- One folding blade of a two-blade drone propeller that turns clockwise seen from above.
- The propeller must lift 22 N at 3,200 rpm in hover and 45 N at 4,600 rpm, with no more than 1.3 N m.
- Its pivot is parallel to the rotor axis and 15.5 mm from it: a sleeve 5 mm across between plates 6 mm apart. A washer on each side takes 0.8 mm: one is plain PTFE, the other a wave spring, 1.3 mm high when free, which presses with 33 N.
- The nearest rotor axis is 587 mm away and carries an equal propeller.
- The motor, 66 mm across, ends 12 mm above the blade's middle plane.
- It swings by hand for transport and flies in rain.
- Blades are matched in pairs, so mass must repeat well.
- 20,000 a year.

Two equal discs must pass each other 587 mm apart. A tip radius of 267 mm leaves 53 mm between them.

The twist follows a 10 inch pitch over the working span, falling from 24° to 8.5° at the tip. The chord peaks at 50 mm and ends at 8 mm. Thickness falls from 4.2 to 1.2 mm, which keeps mass near the hub.

PA6-GF30 is injection moulded, parted along both edges and gated at the root, so the fibres run along the pull. The blade weighs about 29 g, centred 119 mm out: 0.029 x 0.119 x 482² is roughly 800 N at 4,600 rpm. That is some 21 MPa in the neck. Lift adds bending there, so a spin test is needed.

The root disc is 18 mm across and 4.4 mm thick, which fills the space between the washers. Its bore leaves about 0.2 mm on the sleeve.

CAD program (build123d, mm):

```python
"""Blade CW. The origin is on the pivot's axis, in the blade's middle plane; the radii in BLADE_ROWS count from the rotor axis, at x = -PIVOT."""

import math
from build123d import *

HUB_GAP = 6
PIVOT = 15.5
WASHER_T = 0.8
BLADE_ROWS = [(21, 12, 0, 3.8, 0), (30, 15, 4, 4, 0), (42, 24, 16, 4.2, -1), (58, 38, 24, 4.2, -3), (78, 48, 24, 4, -4), (102, 50, 21, 3.8, -4), (135, 46, 16.5, 3.3, -3),
              (170, 40, 13.5, 2.8, -2), (205, 32, 11, 2.3, -2), (235, 24, 10, 1.9, -3), (256, 16, 9, 1.5, -5), (266.5, 8, 8.5, 1.2, -8)]  # 21 x 10 inch: radius, chord, angle, thickness, sweep
ADD = Mode.ADD
CUT = Mode.SUBTRACT


def polar(r, angle):
    return r * math.cos(math.radians(angle)), r * math.sin(math.radians(angle))


def corners(points):
    """Each corner with its radius and the directions of the edges that meet there."""
    spots = [Vector(p[0], p[1]) for p in points]
    for k, p in enumerate(points):
        yield spots[k], p[2] if len(p) > 2 else 0, (spots[k] - spots[k - 1]).normalized(), (spots[(k + 1) % len(spots)] - spots[k]).normalized()


def sketch(points):
    """A face from corners (x, y) and rounded corners (x, y, radius)."""
    edges, ends = [], []
    for spot, r, before, after in corners(points):
        half = math.acos(max(-1, min(1, before.dot(after)))) / 2
        start, end = spot - before * r * math.tan(half), spot + after * r * math.tan(half)
        ends.append((start, end, r and Edge.make_three_point_arc(start, spot + (after - before).normalized() * r * (1 / math.cos(half) - 1), end)))
    for (_, end, arc), (start, _, _) in zip(ends, ends[1:] + ends[:1]):
        edges += [arc] if arc else []
        edges += [Edge.make_line(end, start)] if (start - end).length > 1e-6 else []
    return Face(Wire(edges))


def turned(profile, on=Plane.XY, mode=ADD):
    """Revolve a profile of (radius, height) about the plane's normal."""
    revolve(on * (Plane.XZ * sketch(profile)), Axis(on.origin, on.z_dir), mode=mode)


def blade_point(row, hand, along, side):
    """A point of the aerofoil: along runs from the leading edge (0) to the trailing edge (1); side is 1 on the back, -1 on the face."""
    radius, chord, angle, thick, sweep = row
    camber = 0.006 * angle * chord * along * (1 - along)
    half = 0.4 + (thick - 0.8) * 1.3 * math.sqrt(along) * (1 - along)
    y, z = polar(chord * (0.5 - along), angle)
    return Vector(radius - PIVOT, hand * (y + sweep), z + camber + side * half)


hand = -1

root = HUB_GAP / 2 - WASHER_T
stations = (0.012, 0.06, 0.18, 0.38, 0.62, 0.84, 0.99)
sections = []
for row in BLADE_ROWS:
    nose, tail = blade_point(row, hand, 0, 0), blade_point(row, hand, 1, 0)
    back, face = ([blade_point(row, hand, s, side) for s in stations] for side in (1, -1))
    sections.append(Face(Wire([Edge.make_line(nose, back[0]), Edge.make_spline(back, parameters=list(range(7))), Edge.make_line(back[-1], tail),
                               Edge.make_line(tail, face[-1]), Edge.make_spline(face[::-1], parameters=list(range(7))), Edge.make_line(face[0], nose)])))
with BuildPart() as blade:
    loft(sections)
    turned([(0, -root), (8.8, -root), (9, 0), (8.8, root), (0, root)])
    turned([(0, -root), (2.62, -root), (2.58, 0), (2.62, root), (0, root)], mode=CUT)

result = blade.part
```
